In a heat-sealing press, four springs push on this plate and it passes the force down to a hot platen. 1,000 a year. Datum: the press axis, on the plate's underside; y rearwards.

- Springs, 12 mm outside, stand on top at (±30, ±20), each round an M5 shoulder screw fixed here by its 9.5 mm thread.
- The platen hangs on M4 screws from above at (±50, ±22); 7 mm sleeves below take the thrust.
- A 10 mm lead screw at (0, 0) and two rods at (±50, 0) with 14 mm end washers must pass freely as the plate moves 45 mm.
- A bracket and terminal block fix to a rear face at y 42: M3 at x −30.5, −19.5, 5 and 36, z 5.
- 500 N in use, 565 N with the springs at their stops.
- About 70 °C.

Thread length sets the thickness: 10 mm takes the whole 9.5 mm of each shoulder screw, and leaves 3.5 mm above and below the M3 holes in the rear edge.

Strength then follows. The springs press 20 mm inboard of the sleeves, so 565 N bends the middle with 282 × 20 = 5,650 N mm. Across the centre hole that is about 6 MPa, and the platen stays flat.

The outline is 120 × 70 mm, set back so that its rear face lies at y 42. Three 16 mm holes clear the lead screw and pass the 14 mm rod washers with 1 mm all round. The platen screws get 4.5 mm clearance holes, so they can shift a little as the platen grows with heat.

Flat faces and accurately placed holes suit milling from 6061-T6 plate, which keeps its strength at 70 °C.

The part in CadQuery (millimetres):

```python
"""Pressure plate."""

import cadquery as cq

SPACERS = [(i * 50, j * 22) for i in (1, -1) for j in (1, -1)]
BOLTS = [(i * 30, j * 20) for i in (1, -1) for j in (1, -1)]
HEAD_REAR = 42
PRESSURE = (120, 70, 10)
RODS = [(50, 0), (-50, 0)]
ROD_PASSAGE = 16
BRACKET_SCREW_XS = (5, 36)
BRACKET_Z = PRESSURE[2] / 2
TERMINALS_X = -25
TERMINAL_PITCH = 11
TERMINAL_SCREW_XS = [TERMINALS_X + i * TERMINAL_PITCH / 2 for i in (1, -1)]
PITCH, CLEAR = {3: 0.5, 4: 0.7, 5: 0.8}, {3: 3.4, 4: 4.5, 5: 5.5}


def blind_tap(d, depth):
    """A tapped hole that runs from the origin along -y and ends in the drill's cone."""
    drill = d - PITCH[d]
    drilled = depth + 3 * PITCH[d]
    return (
        cq.Workplane("XY")
        .polyline([
            (0, 0),
            (d / 2, 0),
            (d / 2, -depth),
            (drill / 2, -depth),
            (drill / 2, -drilled),
            (0, -drilled - 0.3 * drill),
        ])
        .close()
        .revolve(360, (0, 0, 0), (0, 1, 0))
    )


wide, deep, high = PRESSURE
plate = (
    cq.Workplane("XY")
    .box(wide, deep, high, centered=(True, True, False))
    .translate((0, HEAD_REAR - deep / 2, 0))
    .faces(">Z").workplane(origin=(0, 0, high))
    .pushPoints(SPACERS).hole(CLEAR[4])
    .pushPoints(BOLTS).hole(5)
    .pushPoints([(0, 0), *RODS]).hole(ROD_PASSAGE)
)

tap = blind_tap(3, 8)
for x in (*BRACKET_SCREW_XS, *TERMINAL_SCREW_XS):
    plate = plate.cut(tap.translate((x, HEAD_REAR, BRACKET_Z)))

result = plate
```
